A toy robot of at most 75 g walks on legs that circle but stay upright. This link is one of them. Distances are in mm from the hip axis, and outward from a ring on the gearbox that it slides against.

The hip is a turning journal, from 0.3 out to a thrust face at 8.3; it is 11.6 mm thick at its inner end and widens evenly to 11.76 at that face. A 3.2 mm crank pin, reaching 2.7 out, keeps the leg upright: seen from the leg, it slides 6 either way along a line that rises backward at 54 degrees, about a point 8.8 behind and 13.1 above the hip. A foot's 5.6 mm axle seat, from 0.2 to 5.2 out, lies 27.4 below, and two ribs on the foot, 8.96 apart, start 36.8 below. The hip's wheel, 14.4 in radius, begins 3.3 out; round the journal it is hollow, to 11.4 in radius. It all runs dry, with friction up to 0.5; make 200,000 a year.

The leg must not jam on its guide, so the slot follows the pin's own line at 54 degrees. That line passes 0.6 mm from the hip, and the pin always has at least 9.7 mm of lever. Hip friction of 0.5 x 0.74 N x 5.8 mm = 2.1 mN m then puts only 0.2 N on it.

The slot is a fork, 3.45 mm wide and open at the top. Its closed end leaves about 0.5 mm beyond the pin's travel.

A sleeve 8 mm long runs on the journal with 0.15 mm of play and keeps the leg from tilting; the plate alone is 2.4 mm thick. Between ring and thrust face it has 0.35 mm of end play.

Below, a block thickens the plate to 5 mm for the axle, with three gripping ribs. It starts 15.2 mm under the hip, clear of the wheel. The 9 mm wide end is squeezed by the foot's ribs, which keeps the two square. It is moulded in ABS.

CAD program (CadQuery, mm):

```python
"""Right leg, drawn as the left one and mirrored.
The hip axis is y = z = 0, with +y backward and +z up. Outward is -x, and the face of the gearbox's ring lies at x = -11.3."""

from math import cos, radians, sin, tan
import cadquery as cq


def polar(start, length, angle):
    return (start[0] + length * cos(radians(angle)), start[1] + length * sin(radians(angle)))


WALL = 1.3
RIB = 1.2
DRAFT, SLIM_DRAFT = 1, 0.6  # of walls; of ribs, pegs and sockets
LEAD = 0.3  # lead-in of pegs and sockets
SLIP = 0.14
PEG_GRIP = 0.1
PEG_GRIP_W = 0.1
PEG_GRIP_L = 1.2
PLAY = 0.25
SNUG = 0.15
MODULE = 0.4
SHIFT = 0.3  # the two gears that couple the hip's shaft and the crank pin's have a profile shift of minus so many modules, which brings the shafts closer
OUTPUT_TEETH = 40
OUTPUT_STEP = 360 / OUTPUT_TEETH
SHORT_ANGLE = 6.25 * OUTPUT_STEP  # direction from the hip's shaft to the crank pin's
GUIDE_TURN = -8 * OUTPUT_STEP  # how far the crank pin's shaft is set round against the hip's: the pin then slides in line with the hip
LONG_AT = (0, 0)
SHORT_AT = polar(LONG_AT, MODULE * (OUTPUT_TEETH - 2 * SHIFT), SHORT_ANGLE)
HUB_END = 11.6
WHEEL_MODULE, WHEEL_TEETH = 0.8, 34
WHEEL_R = WHEEL_MODULE * (WHEEL_TEETH + 2) / 2
WHEEL_PITCH = WHEEL_MODULE * WHEEL_TEETH + 0.2  # the robot's weight closes the joints' play by so much
ECCENTRIC_D, SLEEVE_D, SLEEVE_X = 11.6, 14.2, 19.45  # the hip: the leg's sleeve reaches into the wheel
CRANK_PIN_D = 3.2
LEG_X, LEG_T, LEG_W, LEG_EYE_D, LEG_BLOCK_X = 11.5, 2.4, 9, 16, 16.5
LEG_BLOCK_W, LEG_END = 8.4, 11.4  # its end lies so far under the axle
GUIDE_ANGLE = 90 + GUIDE_TURN / 2  # the fork leans back along the crank pin's way, so that it can't jam
GUIDE_L, GUIDE_W, GUIDE_SLOT = 20, (12, 8), (-6.4, 7.7)  # its width at root and tip; its slot, from the middle of the pin's way, takes the pin at any timing
AXLE_ROOT_D = 5.6


def side(x, at=(0, 0)):
    return cq.Workplane("YZ", origin=(x, *at))


def socket(d, depth, reach, grip=PEG_GRIP_L, tight=PEG_GRIP, crest=PEG_GRIP_W):
    """The room of a push fit along z for a peg that goes in so far: a drafted bore that pilots it, and three pointed ribs that grip its end.
    The boss springs between the ribs, so that they last through rebuilding."""
    start, r, mouth = reach - LEAD - grip, (d - tight) / 2, (d + SLIP) / 2 + depth * tan(radians(SLIM_DRAFT))
    room = (
        cq.Workplane("XZ")
        .polyline([(0, 0), (mouth + LEAD, 0), (mouth, LEAD), ((d + SLIP) / 2, depth), (0, depth)])
        .close()
        .revolve(360, (0, 0), (0, 1))
    )
    level = cq.Workplane("XY", origin=(0, 0, start))
    point = r - crest / 2
    rib = (
        level.polyline([(point, 0), (point + 0.5, -0.5), (point + 0.5, 0.5)])
        .close()
        .extrude(depth - start)
        .cut(level.circle(r).extrude(depth - start))
    )
    for angle in (30, 150, 270):
        room = room.cut(rib.rotate((0, 0, 0), (0, 0, 1), angle))
    return room


def outward(x, at):
    return cq.Plane(origin=(x, *at), xDir=(0, 1, 0), normal=(1, 0, 0))


def make_left_leg():
    """Its sleeve runs on the hip's journal."""
    (root, tip), (low, high) = GUIDE_W, GUIDE_SLOT
    along = cq.Vector(0, cos(radians(GUIDE_ANGLE)), sin(radians(GUIDE_ANGLE)))
    fork = cq.Plane(origin=(LEG_X, *polar(SHORT_AT, high, GUIDE_ANGLE)), xDir=along, normal=(1, 0, 0))
    slot, foot, face = CRANK_PIN_D + PLAY, -WHEEL_PITCH - LEG_END, LEG_X + LEG_T
    top, bottom = -WHEEL_R - 0.8, -WHEEL_PITCH - LEG_BLOCK_W / 2
    eye, mouth = ((ECCENTRIC_D + SNUG) / 2 + (x - HUB_END - LEAD) * tan(radians(SLIM_DRAFT)) for x in (LEG_X, SLEEVE_X - LEAD))

    shank = side(LEG_X, (0, foot / 2)).rect(LEG_W, -foot).extrude(LEG_T).edges("|X").edges("<Z").fillet(0.8)
    guide = (
        cq.Workplane(fork)
        .polyline([(-GUIDE_L, -root / 2), (0, -tip / 2), (0, tip / 2), (-GUIDE_L, root / 2)])
        .close()
        .extrude(LEG_T)
        .edges("|X")
        .edges(cq.selectors.DirectionMinMaxSelector(along, True))
        .fillet(1)
    )
    leg = side(LEG_X).circle(LEG_EYE_D / 2).extrude(LEG_T).union(shank).union(guide)

    length, wide = 2 * (high - low), slot + 2 * LEAD
    leg = leg.cut(cq.Workplane(fork).slot2D(length + slot, slot).extrude(LEG_T))
    leg = leg.cut(cq.Workplane(fork).slot2D(length + wide, wide).extrude(2 * LEAD, taper=45))

    sleeve_l = SLEEVE_X - face
    leg = leg.union(side(face).circle(SLEEVE_D / 2 + sleeve_l * tan(radians(DRAFT))).extrude(sleeve_l, taper=DRAFT))
    leg = leg.cut(
        cq.Workplane("XY")
        .polyline([(LEG_X, 0), (LEG_X, eye), (SLEEVE_X - LEAD, mouth), (SLEEVE_X, mouth + LEAD), (SLEEVE_X, 0)])
        .close()
        .revolve(360, (0, 0), (1, 0))
    )

    leg = leg.union(
        side(face, (0, (top + bottom) / 2))
        .rect(LEG_BLOCK_W, top - bottom)
        .extrude(LEG_BLOCK_X - face, taper=2 * DRAFT)
    )
    leg = leg.cut(
        side(LEG_BLOCK_X, (0, (top - WHEEL_PITCH) / 2 + 1.5))
        .rect(LEG_BLOCK_W - 2 * RIB, top + WHEEL_PITCH - 5.4)
        .extrude(LEG_X + WALL - LEG_BLOCK_X, taper=2 * DRAFT)
    )
    axle = socket(AXLE_ROOT_D, LEG_BLOCK_X - LEG_X, LEG_BLOCK_X - LEG_X)
    return leg.cut(cq.Workplane(obj=axle.val().moved(cq.Location(outward(LEG_X, (0, -WHEEL_PITCH))))))


result = make_left_leg().mirror("YZ")
```
